Joins a sealed track motor to its bevel gearbox and closes one end of the motor's tube. Distances run from the gearbox's face.

1. Gearbox: 80 mm square face, recess 60 mm across and 4.5 deep, four M6 threads on an 84 mm circle at the corners. Its hollow input, 25.9 mm across, reaches out to 28 mm.
2. Motor: 56 mm across, face at 34 mm, boss 32 × 4 mm, four M5 threads on a 44 mm circle.
3. Tube: 65 mm outside, its end at 10 mm. The bore is 61 mm for the first 11.5 mm, then narrows to a 59 mm sealing seat. Four 4.5 mm holes stand 7 mm from its end.
4. Peak motor torque is 30 N m. The 200 W motor sheds heat through this part.
5. Fuel or water at 2 bar outside; dry inside.
6. Ten a year.

One turned piece of 6061-T6 keeps gearbox, motor and tube on one axis and leads the motor's heat to the liquid. A 59.95 mm pilot enters the gearbox. The flange is 10 mm thick and squared to 79 mm, just inside the gearbox's outline.

Two O-rings seal it. One lies in the flange's face on 66.5 mm, inside the four M6 screws, so these need no seals. The other sits on the spigot, 15 mm from the tube's end, past the tube's screw holes. The spigot is 60.8 mm where the tube is relieved and 58.8 mm beyond.

The motor's M5 screws enter from the gearbox side, before the two are joined. Their heads sink 11 mm deep, clear of the gearbox. The four radial M4 threads for the tube are turned 45° from them, so the holes never meet. The 32 mm bore centres the motor's boss and clears the hollow input by 3 mm.

CAD program (CadQuery, mm):

```python
"""Motor mount."""

import cadquery as cq

CLEAR = {3: 3.4, 4: 4.5, 5: 5.5, 6: 6.6, 8: 9, 10: 11}  # clearance holes, ISO 273 medium
GROOVE_W = 3.3
GROOVE_DEEP = 1.9
LEAD_IN = 0.5  # chamfer
RUN = 0.1  # comes off a shaft for a running fit
BEVEL = 80  # cube of the bevel gearbox
BEVEL_RECESS = 60
BEVEL_INPUT_CIRCLE = 84
BARREL_PILOT = 60
MOTOR_BOSS = 32
MOTOR_CIRCLE = 44
TUBE_D = 65
TUBE_WALL = 3  # at the seats
TUBE_BORE = TUBE_D - 2 * TUBE_WALL
TUBE_RELIEF = (61, 11.5)  # diameter, depth: the O-ring passes the screw holes free, and meets its seat on a cone
MOUNT_D = 100
MOUNT_T = 10
SPIGOT = 24  # length inside the tube
SPIGOT_SCREW = 7
SPIGOT_GROOVE = 15
MOTOR_SCREW_SEAT = 9.5
PILOT_RING = BARREL_PILOT + 6.5  # middle diameter


def disc(d, z, height):
    return cq.Workplane("XY", origin=(0, 0, z)).circle(d / 2).extrude(height)


def ring(bore, d, z, height):
    return cq.Workplane("XY", origin=(0, 0, z)).circle(d / 2).circle(bore / 2).extrude(height)


step_d = TUBE_RELIEF[0] - 0.2

flange = disc(MOUNT_D, 0, MOUNT_T).intersect(cq.Workplane("XY").box(BEVEL - 1, BEVEL - 1, 2 * MOUNT_D))
pilot = disc(BEVEL_RECESS - RUN / 2, -4, 4).faces("<Z").edges().chamfer(LEAD_IN)
spigot = disc(TUBE_BORE - 0.2, MOUNT_T, SPIGOT).faces(">Z").edges().chamfer(1)
step = disc(step_d, MOUNT_T, TUBE_RELIEF[1]).faces(">Z").edges().chamfer(LEAD_IN)

mount = (
    flange.union(pilot)
    .union(spigot)
    .union(step)
    .cut(disc(MOTOR_BOSS, -5, MOUNT_T + SPIGOT + 6))
    .edges(cq.selectors.RadiusNthSelector(0))
    .chamfer(LEAD_IN)
)

# O-ring grooves: around the spigot, and in the face at z = 0
mount = mount.cut(ring(TUBE_BORE - 2 * GROOVE_DEEP, TUBE_D, MOUNT_T + SPIGOT_GROOVE, GROOVE_W))
mount = mount.cut(ring(PILOT_RING - GROOVE_W, PILOT_RING + GROOVE_W, 0, GROOVE_DEEP))

# radial threads of the spigot
thread = cq.Workplane("YZ", origin=(step_d / 2, 0, MOUNT_T + SPIGOT_SCREW)).circle(4 / 2).extrude(-10)
for k in range(4):
    mount = mount.cut(thread.rotate((0, 0, 0), (0, 0, 1), 90 * k))

# mount screws, then motor screws
mount = (
    mount.faces(">Z")
    .workplane(origin=(0, 0, 0))
    .polarArray(BEVEL_INPUT_CIRCLE / 2, 45, 360, 4)
    .hole(CLEAR[6])
    .faces("<Z")
    .workplane(origin=(0, 0, 0))
    .polarArray(MOTOR_CIRCLE / 2, 45, 360, 4)
    .cboreHole(CLEAR[5], MOTOR_SCREW_SEAT, 11)
)

result = mount
```
